A servo motor sticks out of the side of a robot's elbow, and I'd like it covered. Work from the motor's axis and the milled seat around it.

The seat is a ring, 171 mm inside and 206 mm outside, and can be tapped for M5. The motor stands 39 mm proud of it. Its encoder plug is the widest thing: it reaches 81 mm from the axis, between 6 and 20 mm above the seat. The cables leave inwards, so no opening is needed.

The elbow swings past fixtures, so the cover must take a knock without touching the encoder. It also adds to what the shoulder lifts, so keep it light. It comes off to change the motor, from outside and with a plain key. We have a foundry of our own and need 1,200 a year.

A drawn sheet cap would need press tools and dents towards the encoder. A sand-cast A356 cap with walls of about 5 mm is stiff and light, and our own foundry can make it from a simple pattern.

It is a round cup, 52 mm high outside and 47 mm inside, so the motor's end has 8 mm of air. Beside the plug the inner radius is about 84 mm, 3 mm more than the plug needs. The walls lean in so that the pattern draws, and the outer rim at the top has a 10 mm radius that slides off an obstacle.

The flange is 6 mm thick and about 203 mm across, just inside the seat. Six M5 screws on a 190 mm circle hold it. Cast skin is no seat for a screw head, so each has a milled spot 10 mm across that leaves 4 mm of flange. The crown starts at 89.5 mm radius, just inside those spots, and a straight key reaches every screw. Only the joint face is milled besides.

The model, in CadQuery:

```python
"""J3 motor cover."""

import cadquery as cq

STOCK = 3
COVER_WALL, COVER_FLANGE, COVER_SEAT = 5, 6, 4  # of the cast covers; the seat is what a spot face leaves of the flange

J3_COVER_HEIGHT = 52

skin = (
    cq.Workplane("XZ")
    .polyline([(0, -STOCK), (102, -STOCK), (101.5, COVER_FLANGE), (89.5, COVER_FLANGE), (87, J3_COVER_HEIGHT), (0, J3_COVER_HEIGHT)])
    .close()
    .revolve(360, (0, 0), (0, 1))
    .edges(">Z")
    .fillet(10)
)

room = (
    cq.Workplane("XZ")
    .polyline([(0, -STOCK - 1), (85.5, -STOCK - 1), (82.5, J3_COVER_HEIGHT - COVER_WALL), (0, J3_COVER_HEIGHT - COVER_WALL)])
    .close()
    .revolve(360, (0, 0), (0, 1))
    .edges(">Z")
    .fillet(5)
)

stock = cq.Workplane("XY").circle(212 / 2).extrude(-STOCK - 1)

piece = skin.cut(room).cut(stock)

# Spot faces for the heads of a cast cover's screws.
result = (
    piece.copyWorkplane(cq.Workplane("XY", origin=(0, 0, COVER_FLANGE)))
    .polarArray(190 / 2, 30, 360, 6)
    .cboreHole(5.5, 10, COVER_FLANGE - COVER_SEAT)
)
```
